- Job: the floor under a child's feet and seat in a low kart, closing the frame from below.
- Datum: front axle and centreline; distances run rearward.
- Frame above it: a 30 mm wide spine on the centreline; 20 mm side tubes, 165 mm out at 13 mm, 210 mm out from about 340 mm on; a 20 mm cross tube at 645 mm. All their undersides are level.
- A 25 mm front beam crosses at 0.
- A 25 mm steering column passes through at 40 mm, leaning 13°.
- Seat nuts with 17 mm heads bear on the side tubes' undersides at 453 and 511 mm.
- A brake cable passes down at 505 mm, 28 mm left, in a grommet for a 36 x 14 mm slot.
- A 30 mm wide brake bracket starts at 630 mm.
- Cable ties go round the cross tube 32 mm right and 52 mm left.
- Load: a child standing, 530 N on one foot.
- 30,000 a year.

One sheet of 1 mm S355, pierced and blanked, covers the whole bay. The strong grade resists dents from a heel better than mild sheet of the same weight; the standing load still has to be tested.

Six ribs at 45° stiffen the foot area and give shoes some grip. They rise 2 mm, two thicknesses, with gently sloped walls, so the sheet stretches little. They stop short of the spine and side tubes, where the sheet must lie flat for welding.

The sides and rear edge run 2 mm past the tubes' axes, so the sheet touches each tube along its lowest line. The front edge stops 0.2 mm from the beam. A 31 mm hole clears the leaning column. Notches 22 mm wide let the seat nuts bear on the tubes and not on the sheet. The rear edge is cut away round the brake bracket, and two smaller notches pass the ties.

The model, in FreeCAD:

```python
"""Floor."""

from math import atan2, cos, radians, sin, tan
import FreeCAD as App
import Part
from FreeCAD import Vector

WHEELBASE = 730
FRONT_DROP, REAR_DROP = 9, 35  # axles below the frame
SIDE_Y, KNEE_X, KNEE_R = 210, 245, 1000
NOSE_X, NOSE_R, NOSE_SWEEP, NOSE_Y = -136, 440, 14, 140
CROSS_X = 645
FLOOR_T, FLOOR_LAP, RIB_L, RIB_H = 1, 2, 20, 2
FLOOR_RIBS = [(61, 59, 161), (136, 59, 172), (196, 40, 180)]  # front x, inner y, outer y; they run at 45 degrees
CABLE_HOLE, CABLE_SLOT = (505, -28), (36, 14)
LEAN = 13
COLUMN_X = 39
COLUMN_D = 25
BEAM_D = 25
BEAM_Z = -4
BRACKET_W = 30
BRACKET_X = 630
FUSE_TIE_Y = 32
CONNECTOR_TIE_Y = -52
TIE_NOTCH = (36, 8)
SEAT_BOLTS = (453, 511)


def between(a, b, x):
    """The point of the line a-b that lies at x."""
    a, b = Vector(*a), Vector(*b)
    return a + (b - a) * ((x - a.x) / (b.x - a.x))


def outline(corners, z=0, inset=0):
    """A wire through corners (x, y, radius) at the height z; a convex one can be drawn in by the inset."""
    points = [Vector(x, y, z) for x, y, _ in corners]
    arcs = []
    for i, (_, _, radius) in enumerate(corners):
        corner = points[i]
        back = (points[i - 1] - corner).normalize()
        ahead = (points[(i + 1) % len(points)] - corner).normalize()
        half = back.getAngle(ahead) / 2
        middle = (back + ahead).normalize()
        centre = corner + middle * (radius / sin(half))
        arc = [corner + back * (radius / tan(half)), centre - middle * radius, corner + ahead * (radius / tan(half))]
        arcs.append([centre + (p - centre) * ((radius - inset) / radius) for p in arc])
    edges = []
    for i, arc in enumerate(arcs):
        edges.append(Part.Arc(*arc).toShape())
        edges.append(Part.LineSegment(arc[2], arcs[(i + 1) % len(arcs)][0]).toShape())
    return Part.Wire(edges)


def drafted(corners, z0, z1, draft):
    """An outline raised from z0 to z1, narrowing by the draft."""
    inset = (z1 - z0) * tan(radians(draft))
    return Part.makeLoft([outline(corners, z0), outline(corners, z1, inset)], True, True)


def slot(x, y, length, width):
    """A slot along x through the floor, centred on x, y."""
    r = width / 2
    s = length / 2 - r
    wire = Part.Wire([
        Part.LineSegment(Vector(x - s, y - r, 0), Vector(x + s, y - r, 0)).toShape(),
        Part.Arc(Vector(x + s, y - r, 0), Vector(x + s + r, y, 0), Vector(x + s, y + r, 0)).toShape(),
        Part.LineSegment(Vector(x + s, y + r, 0), Vector(x - s, y + r, 0)).toShape(),
        Part.Arc(Vector(x - s, y + r, 0), Vector(x - s - r, y, 0), Vector(x - s, y - r, 0)).toShape(),
    ])
    return Part.Face(wire).extrude(Vector(0, 0, FLOOR_T))


RAKE = atan2(REAR_DROP - FRONT_DROP, WHEELBASE)
NOSE_CORNER = NOSE_X - NOSE_R * (1 / cos(radians(NOSE_SWEEP)) - 1)
NOSE_END = (NOSE_CORNER + NOSE_Y * tan(radians(NOSE_SWEEP)), NOSE_Y, 0)
KNEE = (KNEE_X, SIDE_Y, 0)
BEAM_X = BEAM_Z * sin(RAKE)


def symmetric(corners):
    """The corners of one half, followed by their mirror image."""
    return corners + [(x, -y, radius) for x, y, radius in corners[::-1] if y]


def floor_edge(side):
    x = BEAM_X + side * (BEAM_D / 2 + 0.2)
    return x, between(NOSE_END, KNEE, x).y + FLOOR_LAP, 2


def floor_plate():
    edge = SIDE_Y + FLOOR_LAP
    rear = CROSS_X + FLOOR_LAP
    notches = [c for x in SEAT_BOLTS for c in [(x - 11, edge, 2), (x - 11, SIDE_Y - 11, 8), (x + 11, SIDE_Y - 11, 8), (x + 11, edge, 2)]]
    brake = [(rear, BRACKET_W / 2 + 6, 2), (BRACKET_X - 6, BRACKET_W / 2 + 6, 4)]  # the bracket is welded to the spine
    blank = outline(symmetric([floor_edge(1), (KNEE_X, edge, KNEE_R), *notches, (rear, edge, 2), *brake]))
    plate = Part.Face(blank).extrude(Vector(0, 0, FLOOR_T))
    plate = plate.cut(Part.makeCylinder(COLUMN_D / 2 + 3, FLOOR_T, Vector(COLUMN_X / cos(radians(LEAN)), 0, 0)))
    plate = plate.cut(slot(*CABLE_HOLE, *CABLE_SLOT))
    for y in (FUSE_TIE_Y, CONNECTOR_TIE_Y):  # the ties pass round the cross tube here
        plate = plate.cut(slot(CROSS_X, y, *TIE_NOTCH))
    mouths = []  # the mouths of the tie notches
    for e in plate.Edges:
        a, b = e.Vertexes[0].Point, e.Vertexes[-1].Point
        upright = abs(a.z - b.z) > FLOOR_T / 2 and abs(a.y - b.y) < 1e-4
        if upright and abs(a.x - rear) < 1e-4 and 25 < abs(a.y) < 60:
            mouths.append(e)
    return plate.makeFillet(2, mouths)


def floor_ribs(top):
    """The six pressed ribs, on a face at the height top."""
    ribs = []
    for x, inner, outer in FLOOR_RIBS:
        run = outer - inner
        rib = drafted([(x - 9, inner - 3, 5), (x + RIB_L + 2, inner - 3, 6), (x + run + RIB_L + 9, outer + 3, 5), (x + run - 2, outer + 3, 6)], top - 0.5, top + RIB_H, 55)
        ribs += [rib, rib.mirror(Vector(0, 0, 0), Vector(0, 1, 0))]
    return ribs


result = floor_plate().multiFuse(floor_ribs(FLOOR_T)).cut(floor_ribs(0)).removeSplitter()
Part.show(result)
```
